- Carries one driven wheel of a self-driving floor scrubber under its steel chassis plate. 800 a year.
- Datum: the wheel's axle, and the upright face nearest the wheel. The chassis plate's underside is 182 mm above the axle.
- The drive unit has a round nose of 52 mm that passes the face toward the wheel, and behind it a flange of 84 mm with six M6 threads on a 70 mm circle, every 60°, the first one level with the axle.
- The drive arrives complete and must go in from below.
- The wheel is 140 mm across. Its rim runs 6 mm outside the face; inside a radius of 50 mm there is 18 mm of room.
- Loads: 700 N upward, 28.5 mm outside the face, and 350 N sideways at the tyre's foot.
- Wet floor, detergent. Cleaners' hands reach past it.

The drive has to rise into place, so the face needs a slot open at the bottom: 52.5 wide, ending in a half round about the axle. That slot takes away the two lower screw positions, and I use the other four, with 6.6 mm holes.

A flat plate would be soft sideways, so I bend a channel from 4 mm S235, 120 wide with flanges 34 deep. Its 112 mm inside clears the 84 mm flange. A 60 × 80 window lies above the drive. At the window's top edge the sideways load gives 350 × 225 = 79 N m and the offset wheel load about 27. With I ≈ 53,000 mm⁴ that makes 47 MPa, a fifth of yield.

Laser and press brake need no tooling for this shape, and S235 welds straight to the chassis. The bracket is tumbled first, because hands pass its edges, and powder-coated with the welded frame against the wet.

The part in build123d (millimetres):

```python
"""Wheel bracket. A channel whose outer face lies on y = 0, with the axle at the origin; the drive rises into its slot."""

import math
from build123d import *

WALL = 4  # thickness of the scrubber's plastic covers
BELT = 260  # top of the scrubber's plastic bumper, above the ground
PLATE = 4
FLOOR = BELT - WALL  # top of the chassis plate
UNDER = FLOOR - PLATE
WHEEL_D = 140
AXLE_Z = WHEEL_D / 2
DRIVE_PCD = 70
NOSE_D = 52
MOUNT_ANGLES = (0, 60, 120, 180, 240, 300)
BRACKET_HALF = 60


def polar(radius, degrees):
    return radius * math.cos(math.radians(degrees)), radius * math.sin(math.radians(degrees))


def round_off(before, corner, after, radius):
    """Start, middle and end of the arc that rounds a corner."""
    if not radius:
        return [corner]
    a, b = (before - corner).normalized(), (after - corner).normalized()
    half = math.acos(a.dot(b)) / 2
    return [corner + a * (radius / math.tan(half)), corner + (a + b).normalized() * (radius / math.sin(half) - radius), corner + b * (radius / math.tan(half))]


def outline(corners):
    """A closed outline through corners (x, y) or (x, y, radius)."""
    points = [Vector(*c[:2]) for c in corners]
    arcs = [round_off(points[k - 1], points[k], points[(k + 1) % len(points)], sum(c[2:])) for k, c in enumerate(corners)]
    with BuildSketch() as sketch:
        with BuildLine():
            for before, arc in zip(arcs[-1:] + arcs, arcs):
                if (arc[0] - before[-1]).length > 1e-6:
                    Line(before[-1], arc[0])
                if len(arc) > 1:
                    ThreePointArc(*arc)
        make_face()
    face = sketch.face()
    return face if face.normal_at().Z > 0 else -face


def bent(path, t):
    """The section of a bent sheet. path is one face; the metal lies to its right, and each bend has an inside radius of t."""
    points = [Vector(*p) for p in path]
    ways = [(b - a).normalized() for a, b in zip(points, points[1:])]
    one, other = [], []
    for point, a, b in zip(points, ways[:1] + ways, ways + ways[-1:]):
        turn = a.cross(b).Z
        radii = (0, 0) if abs(turn) < 1e-9 else (t, 2 * t) if turn > 0 else (2 * t, t)
        far = point + Vector(a.Y + b.Y, -a.X - b.X) * (t / (1 + a.dot(b)))
        one.append((point.X, point.Y, radii[0]))
        other.append((far.X, far.Y, radii[1]))
    return outline(one + other[::-1])


def drawn_out(section, plane, start, end):
    """A section on plane, drawn out along the plane's normal."""
    with BuildPart() as prism:
        with BuildSketch(plane.offset(start)):
            add(section)
        extrude(amount=end - start)
    return prism.part


def mount_screws():
    """The four screws of a wheel drive, from its axle."""
    return [polar(DRIVE_PCD / 2, a) for a in MOUNT_ANGLES[:4]]


half, low, top = BRACKET_HALF, -26, UNDER - AXLE_Z
with BuildPart() as bracket:
    add(drawn_out(bent([(half, 34), (half, 0), (-half, 0), (-half, 34)], PLATE), Plane.XY, low, top))
    with BuildSketch(Plane.XZ):
        with Locations((0, -50)):
            SlotCenterToCenter(100, NOSE_D + 0.5, rotation=90)
        with Locations(*mount_screws()):
            Circle(3.3)
        with Locations((0, 115)):
            RectangleRounded(60, 80, 14)
    extrude(amount=-PLATE, mode=Mode.SUBTRACT)

result = bracket.part
```
